The moving head of a desktop engraver needs a core that holds a laser diode and takes away its 10 W of heat, under a 40 mm square fan with M3 screws on a 32 mm pitch; a 5 mm open spacer between fan and core passes the diode's leads to the driver. Heights are from its lower edge, with the light on the centre line: an 11.96 mm cartridge with a 12.5 mm rim occupies 22 to 46, and a 12 mm lens barrel ring turns below it; a 22 x 60 mm driver board sits behind on 3 mm spacers, with M2 screws at ±8, heights 6 and 46, and a 2.3 mm thermistor bead at 6.5 to the right, seen from the front, 38 up; a soft pad, 10 x 15 mm with its middle 41 up, leads the driver's own heat, about 4 W more, into the core; a slide plate takes M3 screws in the back at ±15.5, heights 8 and 46; front covers 34.6 mm wide take M2.5 screws at ±14.5, heights 14.5, 27, 39.5 and 52. It should be light, as it is accelerated at 5 m/s², and 3,000 are needed a year.

Air has to run from the fan down the whole length, and an extrusion gives such passages without machining. The section is 40 x 40 mm, like the fan, sawn to 64 mm from 6063.

Metal round the central 12 mm bore takes the diode's heat, and the driver's through its pad. On each side of it are three ducts, 8 x 4 mm, and two thin fins stand in front. The back is an open room 23 mm wide and 10.5 mm deep for the driver.

Milling opens the lens room at the front, 22 mm wide and 24 mm high, and leaves a 3 mm web between lens and driver. The cartridge's rim stops against the metal above that room. An M3 set screw, 35 mm up, passes between the fins to hold the cartridge. The thermistor's hole is 2.5 mm wide and 4 mm deep, close to the bore. A recess 35 mm wide and 1.5 mm deep locates the front covers. The aluminium is left bare.

CAD program (build123d, mm):

```python
"""Laser body."""

from build123d import *

RAIL_R, DIE_R = 1, 0.4  # corners of the ducts, and most other rounded corners of the section
SLIDE_SCREWS = [(x, z) for x in (-15.5, 15.5) for z in (8, 46)]
BODY_S = 40
BODY_L = 64
BODY_R = 2.5
BODY_WALL, POST_X, POST_Y = 2, 11.5, 11.5  # side walls and corner posts
RECESS_W, RECESS_DEPTH = 35, 1.5  # for cover and shield
WEB = (6.5, 9.5)  # floor of the driver's room
HUB_X, HUB_FRONT = 10, -9.4  # metal round the cartridge
DUCT_W, DUCT_PITCH, DUCTS = 4, 5.3, 3  # air ducts on each side
FIN_X, FIN_T, FIN_TIP = 3.2, 1.4, -17.5
CHAMBER_W, CHAMBER_H, CHAMBER_R = 22, 24, 5  # room for the lens
FACE_SCREW_X, SHIELD_SCREWS, COVER_SCREWS = 14.5, (14.5, 27), (39.5, 52)
FAN_PITCH = 32
FAN_TAP, BODY_TAP, DRIVER_TAP, TAP_RUN_OUT = 7, 6.5, 4, 0.8  # depths of thread, and of the hole below it
CARTRIDGE_D = 12
GRUB_Z = 35
DRIVER_HOLES = [(x, z) for x in (-8, 8) for z in (6, 46)]
NTC_AT, NTC_HOLE = (-6.5, 38), (2.5, 4)  # on the board, seen from behind, and the thermistor's hole in the body, level with the diode's flange
UP = (Align.CENTER, Align.CENTER, Align.MIN)
DOWN = (Align.CENTER, Align.CENTER, Align.MAX)


def both(half):
    """An outline from its right half."""
    return [*half, *[(-p[0], *p[1:]) for p in reversed(half)]]


def outline(corners):
    """A face from corners (x, y) or (x, y, radius)."""
    with BuildSketch() as sketch:
        Polygon(*[c[:2] for c in corners], align=None)
        for r in sorted({c[2] for c in corners if len(c) > 2}):
            spots = [Vector(c[:2]) for c in corners if c[2:] == (r,)]
            fillet([v for v in sketch.vertices() if any((Vector(v) - s).length < 1e-6 for s in spots)], r)
    face = sketch.face()
    return face if face.normal_at().Z > 0 else -face


def square(pitch, at=(0, 0)):
    return [(at[0] + i * pitch / 2, at[1] + j * pitch / 2) for i in (-1, 1) for j in (-1, 1)]


def body_section():
    """Heat sink: the fan blows down the ducts beside the cartridge, over the front fins and over the driver."""
    s, wall, face = BODY_S / 2, BODY_S / 2 - BODY_WALL, RECESS_DEPTH - BODY_S / 2
    fin = [(FIN_X - FIN_T / 2, HUB_FRONT), (FIN_X - FIN_T / 2, FIN_TIP), (FIN_X + FIN_T / 2, FIN_TIP), (FIN_X + FIN_T / 2, HUB_FRONT)]
    inner = [(wall, HUB_FRONT), (wall, -POST_Y), (POST_X, -POST_Y), (POST_X, face)]
    rim = [(RECESS_W / 2, face), (RECESS_W / 2, -s), (s, -s, BODY_R - 0.3), (s, s, BODY_R)]
    with BuildSketch() as section:
        add(outline(both([*[(*p, DIE_R) for p in fin + inner], *rim, (POST_X, s, DIE_R), (POST_X, POST_Y, DIE_R), (POST_X, WEB[1], DIE_R)])))
        with Locations(*[(k * (HUB_X + wall) / 2, WEB[0] - DUCT_W / 2 - n * DUCT_PITCH) for k in (-1, 1) for n in range(DUCTS)]):
            RectangleRounded(wall - HUB_X, DUCT_W, RAIL_R, mode=Mode.SUBTRACT)
        Circle(CARTRIDGE_D / 2 - 0.2, mode=Mode.SUBTRACT)  # reamed afterwards
    return section.sketch


FACE_SCREWS = [(k * FACE_SCREW_X, z) for k in (-1, 1) for z in SHIELD_SCREWS + COVER_SCREWS]

s = BODY_S / 2
with BuildPart() as body:
    extrude(body_section(), amount=BODY_L)
    Cylinder(CARTRIDGE_D / 2, BODY_L, align=UP, mode=Mode.SUBTRACT)
    with BuildSketch(Plane.XZ.offset(-WEB[0])):
        RectangleRounded(CHAMBER_W, 2 * CHAMBER_H, CHAMBER_R)
    extrude(amount=BODY_S, mode=Mode.SUBTRACT)
    with Locations(Plane.XZ.offset(s)):
        with Locations(*FACE_SCREWS):
            Cylinder(1.25, s - POST_Y, align=DOWN, mode=Mode.SUBTRACT)  # M2.5
        with Locations((0, GRUB_Z)):
            Cylinder(1.5, s, align=DOWN, mode=Mode.SUBTRACT)  # M3
    with Locations(*[Location((x, s, z), (-90, 0, 0)) for x, z in SLIDE_SCREWS]):
        Cylinder(1.5, BODY_TAP, align=DOWN, mode=Mode.SUBTRACT)  # M3
        Cylinder(1.25, BODY_TAP + TAP_RUN_OUT, align=DOWN, mode=Mode.SUBTRACT)
    with Locations(*[Location((x, WEB[1], z), (-90, 0, 0)) for x, z in DRIVER_HOLES]):
        Cylinder(1, DRIVER_TAP, align=DOWN, mode=Mode.SUBTRACT)  # M2
        Cylinder(0.8, DRIVER_TAP + TAP_RUN_OUT, align=DOWN, mode=Mode.SUBTRACT)
    with Locations(Location((-NTC_AT[0], WEB[1], NTC_AT[1]), (-90, 0, 0))):
        Cylinder(NTC_HOLE[0] / 2, NTC_HOLE[1], align=DOWN, mode=Mode.SUBTRACT)
    with Locations(*[(x, y, BODY_L) for x, y in square(FAN_PITCH)]):
        Cylinder(1.5, FAN_TAP, align=DOWN, mode=Mode.SUBTRACT)  # M3
        Cylinder(1.25, FAN_TAP + TAP_RUN_OUT, align=DOWN, mode=Mode.SUBTRACT)

result = body.part
```
